A gripper of 50 kg, which carries a 50 kg sack, is screwed under a robot's tool flange. It must come back to the same centre each time it is refitted. Design the centring piece between the two.

The flange has a recess 80 H7, 8 mm deep. The gripper's top plate is aluminium, 12 mm thick, with a through bore 50 H7 on the same axis. A cylinder is bolted flat against the plate's underside, across the bore, so nothing may stand out there. Six screws clamp flange and plate together and carry the load, and a separate pin sets the angle. Your part should stay in the gripper when it comes off. One per machine, 120 a year.

Two diameters on one axis make this a turned part, cut from a sawn slug of 6061 and anodised. Screws carry the load, so aluminium is strong enough, and it matches the plate it is pressed into.

The stub is 50.06 mm in diameter. In a 50 H7 bore that leaves 0.035 to 0.06 mm of interference, and the spigot stays with the gripper. It is 11 mm long in a 12 mm plate, so it ends 1 mm inside the face where the cylinder sits.

The head is 79.96 mm, a sliding fit in the recess. It is 6 mm high against a depth of 8, so the flange always seats on the plate and never on the spigot. The step between head and stub stops the pressing at the right depth.

Both leading edges have 1 mm chamfers, one to start the press fit and one to find the flange from below. A 30 mm bore runs through.

CAD program (CadQuery, mm):

```python
"""Gripper spigot. Its stub, below z = 0, is pressed into the gripper plate; its head slips into the flange."""

import cadquery as cq

FLANGE_PILOT = 80
GRIPPER_T = 12
SPIGOT_H = 6
SPIGOT_STUB = 50
SPIGOT_BORE = 30

SPIGOT_D, SPIGOT_STUB_D, SPIGOT_STUB_L = FLANGE_PILOT - 0.04, SPIGOT_STUB + 0.06, GRIPPER_T - 1

bore, stub, head = SPIGOT_BORE / 2, SPIGOT_STUB_D / 2, SPIGOT_D / 2

result = (
    cq.Workplane("XZ")
    .polyline([
        (bore, -SPIGOT_STUB_L),
        (stub - 1, -SPIGOT_STUB_L),
        (stub, 1 - SPIGOT_STUB_L),
        (stub, 0),
        (head, 0),
        (head, SPIGOT_H - 1),
        (head - 1, SPIGOT_H),
        (bore, SPIGOT_H),
    ])
    .close()
    .revolve(360, (0, 0, 0), (0, 1, 0))
)
```
